Please design the wall of a honey strainer's fine sieve; we need 3,000 a year. Heights are from the middle of its lower rim.

- **Bowl below:** woven steel cloth, 0.4 mm thick when crushed. From a 229.6 mm wall its flange rises outward at 40°, rounds a crest of 1.45 mm radius centred at radius 120.75 mm and height 0, and ends 1.5 mm below that. You hold this edge, with no gap over 0.5 mm.
- **Coarse sieve inside:** 228 mm across. It drops in from above and hangs by a round rim, 4.5 mm thick, on centreline radius 115.65 mm. It reaches 47.75 mm below that centreline.
- **Four brackets outside:** curved to radius 116.1 mm, covering heights 14.5 to 44.5 mm, 13° to each side of one diameter. Each pulls up with 50 N at worst, and a handle tip beside it presses in with 46 N.

Stay inside a 250 mm circle. It meets acid honey, hot water and bare hands.

Honey and hot washing call for stainless steel 304. The wall is 0.6 mm strip, rolled and butt welded into a ring, which wastes no middle as a drawn cup would.

Its outside radius of 116.1 mm fits the brackets. The 231 mm bore leaves the coarse sieve 1.5 mm all round.

The top is curled outward through 300° to a 4.5 mm round. That hides the raw edge, stiffens the mouth and gives the inner sieve's rim a seat. At 51 mm high, the curl starts 2 mm above the brackets. A bead 8 mm up stiffens the wall below them; it stands outward, so the bore stays clear.

The foot follows the bowl's flange over its crest, then turns under the cloth's edge and back up inside the crest. This grips about 6 mm of cloth round a 130° bend, in a seam that opens downward. Two press strokes form the foot with its lip straight, and a roller closes it once the bowl is in. The finished rim is 246 mm across.

The part in CadQuery (millimetres):

```python
"""Band."""

from math import cos, radians, sin, tan
import cadquery as cq

RIM_D, CURL_D = 240, 4.5
CURL_ANGLE = 300  # the top rim is a hollow curl
SHEET = 0.6  # thickness of the strip
SHEET_BEND, BEAD_BEND = 1.5 * SHEET, 2.5  # radii at mid-thickness
BAND_R, BAND_H = RIM_D / 2 - CURL_D + SHEET, 51
BEAD_Z, BEAD_W, BEAD_DEPTH = 8, 5, 1
BINDING_D, BINDING_ROUND, GUTTER_ANGLE = 246, 4.5, 40
HEM_Z, LIP_L = -1.5, 1.5  # the lip is hemmed round the bowl's edge and pressed up into the crest
FINE_SEAM = 0.4
CREST_R = (BINDING_D - BINDING_ROUND) / 2


def binding_layer(depth):
    """The layer that lies so deep in the binding rim: the radius of its upright side and the inner end of its crest."""
    radius = BINDING_ROUND / 2 - depth
    angle = radians(90 + GUTTER_ANGLE)
    return CREST_R + radius, (CREST_R + radius * cos(angle), radius * sin(angle))


def slope(top, r):
    """The ends of the slope that runs from a layer's crest down to the radius r."""
    return top, (r, top[1] - (top[0] - r) * tan(radians(GUTTER_ANGLE)))


r, hem = BAND_R - SHEET / 2, (FINE_SEAM + SHEET) / 2
bead = [(r, BEAD_Z - BEAD_W / 2), (r + BEAD_DEPTH, BEAD_Z), (r, BEAD_Z + BEAD_W / 2)]
flange_r, flange_top = binding_layer(SHEET / 2)
lip_r, lip_top = binding_layer(SHEET / 2 + 2 * hem)
gutter = radians(GUTTER_ANGLE)

# from the lip's edge round the hem and over the crest
path = (
    cq.Workplane("XZ")
    .moveTo(lip_top[0] - LIP_L * cos(gutter), lip_top[1] - LIP_L * sin(gutter))
    .lineTo(*lip_top)
    .tangentArcPoint((lip_r, 0), relative=False)
    .lineTo(lip_r, HEM_Z)
    .tangentArcPoint((flange_r, HEM_Z), relative=False)
    .lineTo(flange_r, 0)
    .tangentArcPoint(flange_top, relative=False)
)

# down the slope and up the wall, with every corner bent
wall = [cq.Vector(*p) for p in (*slope(flange_top, r), *bead, (r, BAND_H - CURL_D / 2))]
for before, corner, after, radius in zip(wall, wall[1:], wall[2:], [SHEET_BEND] + 3 * [BEAD_BEND]):
    way_in, way_out = (corner - before).normalized(), (after - corner).normalized()
    setback = radius * tan(way_in.getAngle(way_out) / 2)
    start, end = corner - way_in * setback, corner + way_out * setback
    path = path.lineTo(start.x, start.y).tangentArcPoint((end.x, end.y), relative=False)

# the curl
curl_r, curl_end = (CURL_D - SHEET) / 2, radians(180 - CURL_ANGLE)
path = path.lineTo(r, BAND_H - CURL_D / 2).tangentArcPoint(
    (r + curl_r + curl_r * cos(curl_end), BAND_H - CURL_D / 2 + curl_r * sin(curl_end)),
    relative=False,
)

band = path.offset2D(SHEET / 2).revolve(360, (0, 0, 0), (0, 1, 0))

result = band
```
